Please draw the front half of the collar that covers a humanoid's shoulders and the root of its neck. It is the first thing visitors see below the face, so no screw may show.

Heights are from the waist joint's face, on the body's axis; y points back.

- The rear half of the collar is screwed to the frame. Its front edge lies at y = 5.
- The chest panel's top edge is at z = 257 in the middle, 253 at x = ±100 and 216 at x = ±146.
- The shoulder caps are 106 mm across about a line at y = 0, z = 264. They start at x = ±136 and turn with the arms.
- The neck sleeve is 114 mm across on the body's axis. Its foot is at z = 352 and it turns ±60°.
- The frame's top plate reaches x = ±102, y = −48, z = 314.

It carries nothing but knocks. 50 a year, indoors.

Fifty a year of a double-curved skin doesn't pay for a mould, so this half is printed in ABS, then sanded and painted. The wall is at least 2.5 mm. The same shape drawn 2.5 mm smaller for the inside would leave only about 1.2 mm on the tops of the shoulders, near x = ±120, and at the glued edge there: too little for sanding and knocks. On the slope in front of the neck it would leave under 2 mm. So the whole inside sits 1.5 mm lower. That leaves about 2.7 mm on the shoulders, and 4 mm on the flat top round the neck. The rear half's designer is asked to lower its inside by the same 1.5 mm, or the glue still has only about 1.2 mm to hold on along y = 5.

With no screws allowed in front, it is bonded to the rear half along y = 5 and comes off with it. Its edge stops 0.1 mm short of that plane, to leave room for glue and for the print's fullness.

The shape swells to 306 mm across at z = 322 and draws in to a top at 351, just under the neck sleeve. The opening there is 119 mm, which leaves 2.5 mm round the sleeve's outline. Each side is cut out on a 112 mm circle about the arm's axis, 3 mm clear of the turning cap.

The lower edge starts at z = 260 in the middle, 3 mm above the chest panel, and sweeps up over the shoulders. The top plate lies well inside.

The part in FreeCAD (millimetres):

```python
"""Yoke cover."""

import math
import FreeCAD as App
import Part
from FreeCAD import Vector

X, Y, Z = Vector(1, 0, 0), Vector(0, 1, 0), Vector(0, 0, 1)
SHOULDER = (201, 0, 264)  # from the waist
WALL = 2.5
RELIEF = 0.1  # a print is so much fuller where it isn't sanded: its bearing faces are drawn back
SPLIT = 5  # front and back halves meet so far behind the middle
NECK_D = 114
# rows: z, x0, x1, front, back, fullness, y of the widest line
YOKE_ROWS = ((250, -148, 148, -109, 107, 3, 0), (290, -152, 152, -101, 100, 3.2, 0), (322, -153, 153, -88, 88, 3.4, 0), (336, -142, 142, -79, 80, 3.2, 0),
             (351, -92, 92, -66, 68, 2.5, 0))
YOKE_EDGE = ((0, 260), (65, 263), (108, 272), (138, 292), (156, 322))
YOKE_DROP = 1.5  # the room inside sits so much lower, or the wall would thin to 1.2 on the shoulders
SPINE_TOP = 306
FAR = 600  # beyond every cover


def spline(points, start, end):
    """A smooth cubic through points at parameters 0, 1, 2..., with the given derivatives at its ends."""
    last = len(points) - 1
    slopes = [start] + [Vector() for _ in range(last - 1)] + [end]
    for _ in range(40):
        for i in range(1, last):
            slopes[i] = ((points[i + 1] - points[i - 1]) * 3 - slopes[i - 1] - slopes[i + 1]) * 0.25
    poles = [points[0], points[0] + start * (1 / 3)]
    for i in range(1, last):
        a = points[i] + slopes[i] * (1 / 3)
        b = points[i + 1] - slopes[i + 1] * (1 / 3)
        poles.append(a * 2 - b)
    poles += [points[-1] - end * (1 / 3), points[-1]]
    curve = Part.BSplineCurve()
    curve.buildFromPolesMultsKnots(poles, [4] + [1] * (last - 1) + [4], [float(k) for k in range(last + 1)], False, 3)
    return curve.toShape()


def section(z, x0, x1, y0, y1, n, mid):
    """The outline across Z at z: x0 to x1 wide at y = mid, y0 to y1 deep. n: 2 an ellipse, 3 full, 6 nearly square."""
    x, half, edges = (x0 + x1) / 2, (x1 - x0) / 2, []
    for high in (y1 - mid, y0 - mid):
        turns = [k * math.pi / 200 for k in range(201)]
        rise = [abs(math.sin(t)) ** (2 / n) if 0 < k < 200 else 0 for k, t in enumerate(turns)]
        fine = [(x + half * math.copysign(abs(math.cos(t)) ** (2 / n), math.cos(t)), mid + high * r) for t, r in zip(turns, rise)]
        run = [0]
        for a, b in zip(fine, fine[1:]):
            run.append(run[-1] + math.dist(a, b))
        spots = [fine[0]]
        for k in range(1, 10):
            s = run[-1] * k / 10
            i = max(j for j in range(200) if run[j] <= s)
            t = (s - run[i]) / (run[i + 1] - run[i])
            spots.append([a + (b - a) * t for a, b in zip(fine[i], fine[i + 1])])
        spots.append(fine[-1])
        way = Vector(0, math.copysign(run[-1] / 10, high), 0)
        edges.append(spline([Vector(p[0], p[1], z) for p in spots], way, way * -1))
    return Part.Wire(edges)


def rounded(row, depth):
    """Rows that close an end over depth, flat with an edge of that radius."""
    z, x0, x1, y0, y1, n, mid = row
    out = []
    for f in (0.12, 0.2, 0.3, 0.4, 0.5, 0.6, 0.7, 0.8, 0.87, 0.93, 0.97, 0.99, 1):
        edge = abs(depth) * (1 - f)
        out.append((z + depth * (1 - math.sqrt(1 - f * f)), x0 + edge, x1 - edge, y0 + edge, y1 - edge, n, mid))
    return out


def even(rows):
    """Rows at even steps, on curves that pass through the given ones and never overshoot them."""
    steps = [math.hypot(b[0] - a[0], max(abs(v - u) for u, v in zip(a[1:5], b[1:5]))) for a, b in zip(rows, rows[1:])]
    rates = [[(v - u) / h for u, v in zip(a, b)] for a, b, h in zip(rows, rows[1:], steps)]
    slopes = [rates[0], *([2 * p * q / (p + q) if p * q > 0 else 0 for p, q in zip(a, b)] for a, b in zip(rates, rates[1:])), rates[-1]]
    out, count = [], min(max(round(sum(steps) / 17), 12), 24)
    for i in range(count):
        s, k = i * sum(steps) / (count - 1), 0
        while k < len(steps) - 1 and s > steps[k]:
            s, k = s - steps[k], k + 1
        t, h = s / steps[k], steps[k]
        out.append([(1 + 2 * t) * (1 - t) ** 2 * a + t * (1 - t) ** 2 * h * p + t * t * (3 - 2 * t) * b + t * t * (t - 1) * h * q
                    for a, b, p, q in zip(rows[k], rows[k + 1], slopes[k], slopes[k + 1])])
    return out


def laid(rows, wall=0, end=3):
    """The rows of a body, or with a wall those of the room inside it, which runs past the open end."""
    rows = list(rows)
    if wall:
        near = [(rows[max(k - 1, 0)], rows[min(k + 1, len(rows) - 1)]) for k in range(len(rows))]
        rows = [(r[0], *(r[i] + wall * math.hypot(1, (b[i] - a[i]) / (b[0] - a[0])) * (1 if i % 2 else -1) for i in range(1, 5)), *r[5:]) for r, (a, b) in zip(rows, near)]
        rows[0] = (rows[0][0] - 1, *rows[0][1:])
    last = (rows[-1][0] - wall, *rows[-1][1:])
    return even(rows[:-1] + rounded(last, -max(end - wall, 1))[::-1])


def body(rows, wall=0, end=3):
    """A smooth solid through rows, its top closed flat with an edge of radius end."""
    return Part.makeLoft([section(*r) for r in laid(rows, wall, end)], True, False, False, 8)


def both(points):
    """A curve's points from its end at -x, through the middle, to its end at +x."""
    return [(-x, z) for x, z in points[:0:-1]] + list(points)


keep = Part.makeBox(2 * FAR, FAR + SPLIT - RELIEF, 2 * FAR, Vector(-FAR, -FAR, -FAR))
room = body(YOKE_ROWS, WALL).translated(Vector(0, 0, -YOKE_DROP))
yoke = body(YOKE_ROWS).common(keep).cut(room)

points = [Vector(x, -FAR, z) for x, z in both(YOKE_EDGE)]
curve = Part.BSplineCurve()
curve.interpolate(points)
corners = [points[-1], Vector(YOKE_EDGE[-1][0], -FAR, 200), Vector(-YOKE_EDGE[-1][0], -FAR, 200), points[0]]
outline = Part.Wire([curve.toShape()] + [Part.LineSegment(a, b).toShape() for a, b in zip(corners, corners[1:])])
yoke = yoke.cut(Part.Face(outline).extrude(Y * (2 * FAR)))

for x in (125, -FAR):
    yoke = yoke.cut(Part.makeCylinder(112 / 2, FAR - 125, Vector(x, 0, SHOULDER[2]), X))
yoke = yoke.cut(Part.makeCylinder((NECK_D + 5) / 2, FAR, Vector(0, 0, SPINE_TOP + 22), Z))

result = yoke
Part.show(result)
```
